The end lid of a robot joint is held by four countersunk M3 screws, flush in the floor of a round pocket, and this cover hides them. The pocket is 122.4 mm in diameter and 2.15 mm deep, and a bead that narrows it to 121.6 mm begins 0.7 mm above the floor. The cover must press in by hand, stay put when the arm swings or someone leans on it, and come out with a small screwdriver when a technician needs the screws. It is seen and touched by people beside the robot, so it should have no sharp edge. Yearly need is 1600, at two per robot.

Snapping in, looking clean and costing little at 1600 a year point to a moulded part. PC-ABS is tough enough for snaps that are opened now and then.

It is a shallow dome 121 mm across with a 1.5 mm wall, rising 3 mm above its rim, so a hand's pressure meets an arch rather than a flat sheet. Four barbs, each 10° of arc, stand out 0.65 mm at the bottom edge and catch 0.35 mm under the bead. Their upper sides slope at 45°, so prying makes them ride out instead of breaking. A notch in the rim, 6 mm wide and 1.8 mm deep at its foot, takes the screwdriver. Left square, the outer edge where the dome meets the rim and the upper edges of the notch would be sharp under a hand, so both are rounded to 0.5 mm. The notch stands square to the dome and has 1 mm corners, so that its rounding runs on evenly from side to side. The edges that stay square lie down in the pocket.

Outside, the part is widest at its bottom edge, and the inside opens downward. Only the back of the notch leans out over its foot, by 6°, so the mould's lower half must shape the notch from below, up to its rounding. A plain two-part mould therefore releases it without slides.

The part in CadQuery (millimetres):

```python
"""Large cap face. The dome that hides the cap's screws. It snaps in by four barbs, whose ramps let a screwdriver in its notch lift it out."""

import math
import cadquery as cq

FACE_WALL = 1.5
CAP_SCREWS = 4
FACE_D = 121  # the white disc in the cap

FACE_RIM, FACE_EDGE, FACE_CROWN = 1.4, 2.2, 0.025  # the crown is this share of the diameter
BARB_OUT = 0.65
BARB_T = 0.7
BARB_ARC = 10
BARB_ANGLE = 45  # from the x axis; the notch and the mark of the mould's gate so lie midway between barbs
PRY_W, PRY_DEPTH, PRY_CORNER = 6, 1.8, 1
EDGE_ROUND = 0.5  # on the edges that hands touch
RIM_SLOPE = 2 * math.degrees(math.atan(2 * FACE_CROWN))  # of the dome where it meets the rim


def dome_radius(x, drop):
    """Radius of an arc that is level on the axis and has dropped so far at x."""
    return (x ** 2 + drop ** 2) / (2 * drop)


def barbed_dome():
    r, rise = FACE_D / 2, FACE_D * FACE_CROWN
    top = FACE_EDGE + rise
    outer = (r - 0.04, FACE_EDGE)
    inner = (r - FACE_RIM - 0.2, FACE_EDGE - FACE_WALL + 0.2)
    face = (
        cq.Workplane("XZ")
        .moveTo(0, top)
        .radiusArc(outer, dome_radius(outer[0], top - outer[1]))
        .lineTo(r, 0)
        .lineTo(r - FACE_RIM, 0)
        .lineTo(*inner)
        .radiusArc((0, top - FACE_WALL), -dome_radius(inner[0], top - FACE_WALL - inner[1]))
        .close()
        .revolve(360, (0, 0, 0), (0, 1, 0))
        # the two circles where the domes meet the rim
        .edges(cq.selectors.BoxSelector((-1, -1, inner[1] - 0.2), (1, 1, outer[1] + 0.2)))
        .fillet(EDGE_ROUND)
    )
    root, crest = r - 0.2, r + BARB_OUT
    barb = (
        cq.Workplane("XZ")
        .polyline([(root, 0), (crest, 0), (crest, BARB_T), (root, BARB_T + crest - root)])
        .close()
        .revolve(BARB_ARC, (0, 0, 0), (0, 1, 0))
    )
    for i in range(CAP_SCREWS):
        angle = BARB_ANGLE - BARB_ARC / 2 + i * 360 / CAP_SCREWS
        face = face.union(barb.rotate((0, 0, 0), (0, 0, 1), angle))
    return face


def notch_cutter():
    """Cuts the notch, whose foot is at z = 0. The fillet under the cutter's head leaves the notch's upper edges round."""
    head = (
        cq.Workplane("XY", origin=(0, 0, FACE_EDGE))
        .rect(2 * PRY_DEPTH + 4 * EDGE_ROUND, PRY_W + 4 * EDGE_ROUND)
        .extrude(1)
    )
    shank = (
        cq.Workplane("XY", origin=(0, 0, -FACE_EDGE))
        .rect(2 * PRY_DEPTH, PRY_W)
        .extrude(2 * FACE_EDGE)
        .edges("|Z")
        .fillet(PRY_CORNER)
    )
    x, y = PRY_DEPTH + 0.1, PRY_W / 2 + 0.1
    return (
        head.union(shank)
        .edges(cq.selectors.BoxSelector((-x, -y, FACE_EDGE - 0.1), (x, y, FACE_EDGE + 0.1)))
        .fillet(EDGE_ROUND)
    )


notch = (
    notch_cutter()
    .rotate((0, 0, 0), (0, 1, 0), -RIM_SLOPE)  # square to the dome
    .translate((-FACE_D / 2, 0, 0))
)

result = barbed_dome().cut(notch)
```
